Design the needle of a small throttle valve that sets how softly an air actuator stops. The user turns it with a hand key and locks it with an M3 nut 2.4 mm high.

Take the cover's outer face as zero. The air leaves through a 1 mm hole whose edge is 8.2 mm deep. A brass holder guides the needle. It has an M3 thread from 3.2 mm above the face to 0.3 mm below, then a 3.6 mm bore down to 5.4 mm deep. The needle is fitted from the inner end and must never come out outward, even fully unscrewed. A 2 x 1 mm O-ring seals it in the 3.6 mm bore.

From shut, the opening should grow by about 0.05 mm² a turn, to at least 0.15 mm². Air reaches 24 bar at 0 to 60 °C. Quantity: 10,000 a year, two per unit.

Fine control comes from a slow taper. The point narrows from 1.05 to 0.85 mm over 3 mm, 1 in 15. With M3's 0.5 mm pitch, each turn opens about 0.05 mm² in the 1 mm hole.

Total travel is 1.75 mm, or 3.5 turns, and the widest opening is 0.17 mm². Even then the tip stays inside the hole, so it always finds its way back.

A 3.45 mm collar slides in the 3.6 mm bore and is too big for the M3 thread, which makes the needle captive. At 24 bar the air pushes it outward with only 24 N. A groove in the collar, 2 mm in diameter and 1.4 mm wide, squeezes the O-ring by 20%.

The needle is turned from C360 brass and nickel plated. Its top stands 9.8 mm above the face when 1.5 turns open, 4.2 mm above the lock nut, with a broached 1.5 mm hexagon socket.

The model, in CadQuery:

```python
"""Cushion needle."""

import math

import cadquery as cq

LEAD_IN = 0.3  # chamfer at the mouths of threads and seats
M3 = (3, 0.5)
VALVE_ROOM_DEPTH = 8.2
NEEDLE_SEAT_D = 1
GLAND_W = 1.4
HOLDER_SHOULDER = -0.3
NEEDLE_TOP, NEEDLE_SOCKET = 9.8, (1.5, 1.8)
NEEDLE_PILOT_D, NEEDLE_PILOT_DEPTH = 1.55, 2.4
NEEDLE_IN, NEEDLE_OUT = 0.75, 1  # travel to the seat, and to the holder's shoulder
COLLAR_D, COLLAR_LAND, NEEDLE_GROOVE_D, NEEDLE_NECK_D, NEEDLE_NECK_W = 3.45, 0.7, 2, 2.3, 1.4
STEM_D, STEM_CONE = 2.2, 0.6
POINT_ROOT_D, POINT_D, POINT_L = 1.05, 0.85, 3  # a taper of 1 in 15 opens 0.05 mm2 a turn
COLLAR_TOP = HOLDER_SHOULDER - NEEDLE_OUT
COLLAR_FOOT = COLLAR_TOP - 2 * COLLAR_LAND - GLAND_W
POINT_FROM = NEEDLE_IN - VALVE_ROOM_DEPTH + POINT_L * (POINT_ROOT_D - NEEDLE_SEAT_D) / (POINT_ROOT_D - POINT_D)


def half_section(*points):
    """The outline (radius, z) of a round piece."""
    return cq.Workplane("XZ").polyline(points).close()


def hex_socket(top, socket):
    """A key's socket (across flats, depth) in the end at that height."""
    radius = socket[0] / 2 / math.cos(math.pi / 6)
    corners = [(radius * math.cos(i * math.pi / 3), radius * math.sin(i * math.pi / 3)) for i in range(6)]
    return cq.Workplane("XY", origin=(0, 0, top)).polyline(corners).close().extrude(-socket[1])


thread, neck, collar, groove, stem = M3[0] / 2, NEEDLE_NECK_D / 2, COLLAR_D / 2, NEEDLE_GROOVE_D / 2, STEM_D / 2
needle = (
    half_section(
        (0, POINT_FROM - POINT_L), (POINT_D / 2, POINT_FROM - POINT_L), (POINT_ROOT_D / 2, POINT_FROM), (stem, POINT_FROM + STEM_CONE),
        (stem, COLLAR_FOOT), (collar, COLLAR_FOOT), (collar, COLLAR_FOOT + COLLAR_LAND), (groove, COLLAR_FOOT + COLLAR_LAND),
        (groove, COLLAR_TOP - COLLAR_LAND), (collar, COLLAR_TOP - COLLAR_LAND), (collar, COLLAR_TOP),
        (neck, COLLAR_TOP), (neck, COLLAR_TOP + NEEDLE_NECK_W), (thread, COLLAR_TOP + NEEDLE_NECK_W),
        (thread, NEEDLE_TOP - LEAD_IN), (thread - LEAD_IN, NEEDLE_TOP), (0, NEEDLE_TOP))
    .revolve(360, (0, 0, 0), (0, 1, 0))
    .faces(">Z").workplane()
    .hole(NEEDLE_PILOT_D, NEEDLE_PILOT_DEPTH)
    .cut(hex_socket(NEEDLE_TOP, NEEDLE_SOCKET))
)

result = needle
```
